Design the part that carries a small pusher motor on a glider's foam pylon. Zero is the centre of the motor's mounting face, with z aft along the shaft and y down.

- Motor: 23 mm across, 20 mm long. Its base is a 19 mm cross with four M2 threads on a 12 mm circle, at 45 degrees. Air enters between the arms. Three leads with plugs 3 mm thick leave through the lower gap.
- Pylon: its flat top lies at y 15.8. Below it the foam is solid for 20 mm, 24 mm wide, from 5 mm ahead of zero to 3 mm aft. The shaft, and this top with it, rises 4 degrees toward the rear; a slot in the foam must open straight up, as the pylon's mould does.
- Cover: its rear wall, 1 mm thick, ends at z -2.05. It drops from above over a round seat, by an arch of 21.1 mm with a 19.8 mm throat.

Thrust is 3 N forward, torque at most 0.033 N·m, and a hard landing gives 12 N. The motor gets warm. Stay ahead of z 18, clear of the propeller. 30,000 a year.

Foam cannot hold screws, so the load must be spread below the motor. I put a blade under the mount and glue it into the pylon. It reaches 17.4 mm below the chin, is about 17 mm wide, and thickens from under 2 mm at its tip to 3.4 mm at the top. A hard landing bends it there with 12 N x 15.7 mm / 34 mm³ = 5.5 MPa. Glass-filled nylon keeps its stiffness beside a warm motor, and moulds this shape in one piece.

The motor is screwed to a 2 mm firewall. Three slots match the gaps of its base for air, and a window of 8 x 5.6 mm below passes leads and plugs one after another. A cup, whose wall thins from 2.8 mm to 1.4 mm at the rim, guards the front half of the motor, about 1 mm clear of the turning bell, and ends at z 11. The rear half stays in the open air.

Two blind cores lighten the chin's corners. They lie at x ±12.5 and y 12.7, which leaves about 1 mm on every side. Only 0.5 mm further inward and 0.5 mm higher, they would come within 0.35 mm of the cup's room, too thin for glass-filled nylon to fill reliably.

On the front a ring, 21 mm across and 1.4 mm high, gives the cover its seat: the narrower throat snaps under it.

The part in build123d (millimetres):

```python
"""Motor mount. A cup round the motor's base, whose chin and keel stand in the pylon. z = 0 is the face that the motor is screwed to; y points down."""

import math
from build123d import *

WALL = 1
GATE_ROOM = 0.6  # left free in front of a gate, for its vestige
MOTOR_TILT = 4
MOTOR_PCD = 12
MOUNT_R, MOUNT_L, FIREWALL, PILOT = (15.5, 14.2), 11, 2, (21, 1.4)
CHIN, CHIN_CORNER = 15.7, (3, 8.5)  # the mount's underside below the shaft, and its corners at front and rear
MOUNT_WALL = 1.4
MOUNT_KEEL = (16, 18, 1.8)
AIR_SLOT = (7.4, 5, 2.6)
WIRE_WINDOW = (8, 6.8, 12.4)
UPRIGHT = (Align.CENTER, Align.CENTER, Align.MIN)


def tan(degrees):
    return math.tan(math.radians(degrees))


def mount_keel(play=0, short=0):
    """The motor mount's blade, in the motor's frame. Its front lies in the firewall's plane, and its back stands upright in the pylon."""
    width, depth, tip = MOUNT_KEEL
    sections = []
    for y, more in ((CHIN - 0.5, depth + 0.5), (CHIN + depth + play - short, short)):
        half, front, back = width / 2 + play + more * tan(3), -FIREWALL - play, tip - FIREWALL + play + more * tan(MOTOR_TILT + 1)
        sections.append(Wire.make_polygon([(-half, y, front), (half, y, front), (half - 0.1, y, back), (0.1 - half, y, back)]))
    return Solid.make_loft(sections)


def turned(profile):
    """A body of revolution about z, from (radius, z) corners."""
    with BuildPart() as shape:
        with BuildSketch(Plane.XZ):
            Polygon(*profile, align=None)
        revolve(axis=Axis.Z)
    return shape.part


def mount_form(wall=0):
    """The mount's outside; with wall, the room in it."""
    with BuildPart() as form:
        for z, radius, chin, corner in zip((0, MOUNT_L + 0.1) if wall else (-FIREWALL, MOUNT_L), MOUNT_R, (CHIN, CHIN - 0.3), CHIN_CORNER):
            if wall:
                radius, chin, corner = MOUNT_R[1] - wall - 0.3 * (z == 0), CHIN - 0.3 - wall - 0.3 * (z == 0), CHIN_CORNER[1] - wall
            with BuildSketch(Plane.XY.offset(z)) as section:
                with BuildLine():
                    ThreePointArc((-radius, 0), (0, -radius), (radius, 0))
                    Polyline((radius, 0), (radius, chin), (-radius, chin), (-radius, 0))
                make_face()
                fillet(section.vertices().group_by(Axis.Y)[-1], corner)
        loft()
        fillet(form.edges().group_by(Axis.Z)[0 if wall else -1], 0.6)
    return form.part


pilot = PILOT[0] / 2
with BuildPart() as mount:
    add(mount_form())
    add(mount_form(MOUNT_WALL), mode=Mode.SUBTRACT)
    add(mount_keel(short=GATE_ROOM))  # the gate at its tip stays clear of the slot's floor
    add(turned([(pilot - WALL, -FIREWALL), (pilot - WALL + 0.1, -FIREWALL - PILOT[1]), (pilot - 0.2, -FIREWALL - PILOT[1]), (pilot, 0.2 - FIREWALL - PILOT[1]), (pilot, -FIREWALL)]))
    with Locations(*((way * 12.5, 12.7, -FIREWALL) for way in (1, -1))):  # the chin's corners are cored, about 1 mm clear of the cup's room
        Cone(1.7, 0.7, 5, align=UPRIGHT, mode=Mode.SUBTRACT)
    Hole(2.5)
    with PolarLocations(MOTOR_PCD / 2, 4, 45):
        Hole(1.1, FIREWALL)
    with BuildSketch():  # air passes three notches of the motor's base; its leads and their plugs pass the fourth
        with PolarLocations(AIR_SLOT[0], 3, 180, 270):
            SlotOverall(*AIR_SLOT[1:], rotation=90)
        width, inner, outer = WIRE_WINDOW
        with Locations((0, (inner + outer) / 2)):
            RectangleRounded(width, outer - inner, 1)
    extrude(amount=-FIREWALL - PILOT[1], mode=Mode.SUBTRACT)

result = mount.part
```
